This part holds a robot car's ultrasonic sensor upright, facing forward. Measure from the deck's top face, on the centre line.

The deck is 2.5 mm thick. It has two slots, 10 x 2.8 mm, centred 10.5 mm either side, and an M3 x 10 screw that comes up midway between them and ends 7.5 mm above the deck.

The sensor board is 45.4 x 20.4 mm with 1.8 mm holes for M1.6 screws, 42.4 x 17.2 mm apart. On its front are two cans, 16 mm across, 26 apart and 12 long. The solder joints of a four-pin header, 2.54 mm apart, lie near the upper edge, 8.6 mm above the centre. A crystal of 10.2 x 3.7 mm stands 7.7 mm below the centre. The cans must look out freely.

Pupils will push it: allow 10 N backward at its top edge. We build 3,000 cars a year, for indoor use.

A flat plate does the whole job, so it is laser-cut from 2.5 mm acrylic, with no tool to pay for. The sensor board lies against its back. The cans pass through 16.5 mm holes, and two slots clear the header's joints and the crystal.

The plate is 50.4 mm wide round the sensor and narrows to a 30 mm neck. Two tabs, 9 mm wide and 2.5 deep, locate it in the deck. Between them a T-slot takes the screw and holds an M3 nut, so no thread is cut in acrylic.

The top edge is 46.8 mm up, so 10 N gives 468 N·mm. The screw is 1.25 mm from the tipping edge and pulls with up to 374 N. The nut bears on (5.5 - 3.2) × 2.5 = 5.75 mm², about 65 MPa. That is the point to test, and the reason for the 0.8 mm relief radii in the corners of the nut's pocket.

The model, in OpenSCAD:

```openscad
// Head plate, drawn lying on its back: x across, y up from the deck's top face, z forward.

$fn = 96;
eps = 0.01;

SHEET = 2.5;  // acrylic
M16_CUT = 2;
HEAD_W = 50.4;
HEAD_H = 46.8;
HEAD_CORNER = 3.8;
NECK_W = 30;
NECK_H = 12.6;
JAW_H = 25.2;
TAB_W = 9;
NUT_RELIEF_R = 0.8;
T_SLOT = [3.2, 8.5];
T_NUT_Y = 3.6;
T_NUT_POCKET = [5.7, 2.6];
EYE_H = 33.8;
EYE_HOLE_D = 16.5;
HEADER_WINDOW = [11.8, 4];
CRYSTAL_WINDOW = [12.8, 4.4];
WINDOW_Y = 7.7;
SONAR_HOLES = [42.4, 17.2];
EYE_SPACING = 26;

// Round-ended slot along x, size = [overall length, width]
module slot(size) {
    hull()
        for (side = [-1, 1])
            translate([side * (size[0] - size[1]) / 2, 0])
                circle(d = size[1]);
}

module outline() {
    half = [
        [NECK_W / 2 - TAB_W, 0],
        [NECK_W / 2 - TAB_W, -SHEET],
        [NECK_W / 2, -SHEET],
        [NECK_W / 2, NECK_H],
        [HEAD_W / 2, JAW_H],
        [HEAD_W / 2, HEAD_H - HEAD_CORNER],
        [HEAD_W / 2 - HEAD_CORNER, HEAD_H]
    ];
    polygon(concat(half, [for (i = [len(half) - 1 : -1 : 0]) [-half[i][0], half[i][1]]]));
}

module t_slot() {
    translate([-T_SLOT[0] / 2, -eps])
        square([T_SLOT[0], T_SLOT[1] + eps]);
    translate([-T_NUT_POCKET[0] / 2, T_NUT_Y])
        square(T_NUT_POCKET);  // ISO 4032 M3 nut
    translate([0, T_NUT_Y + NUT_RELIEF_R])
        slot([T_NUT_POCKET[0] + 2 * NUT_RELIEF_R, 2 * NUT_RELIEF_R]);
}

module sensor_holes() {
    for (x = [-1, 1]) {
        translate([x * EYE_SPACING / 2, 0])
            circle(d = EYE_HOLE_D);
        for (y = [-1, 1])
            translate([x * SONAR_HOLES[0] / 2, y * SONAR_HOLES[1] / 2])
                circle(d = M16_CUT);
    }
    translate([0, WINDOW_Y])
        slot(HEADER_WINDOW);
    translate([0, -WINDOW_Y])
        slot(CRYSTAL_WINDOW);
}

linear_extrude(height = SHEET)
    difference() {
        outline();
        t_slot();
        translate([0, EYE_H])
            sensor_holes();
    }
```
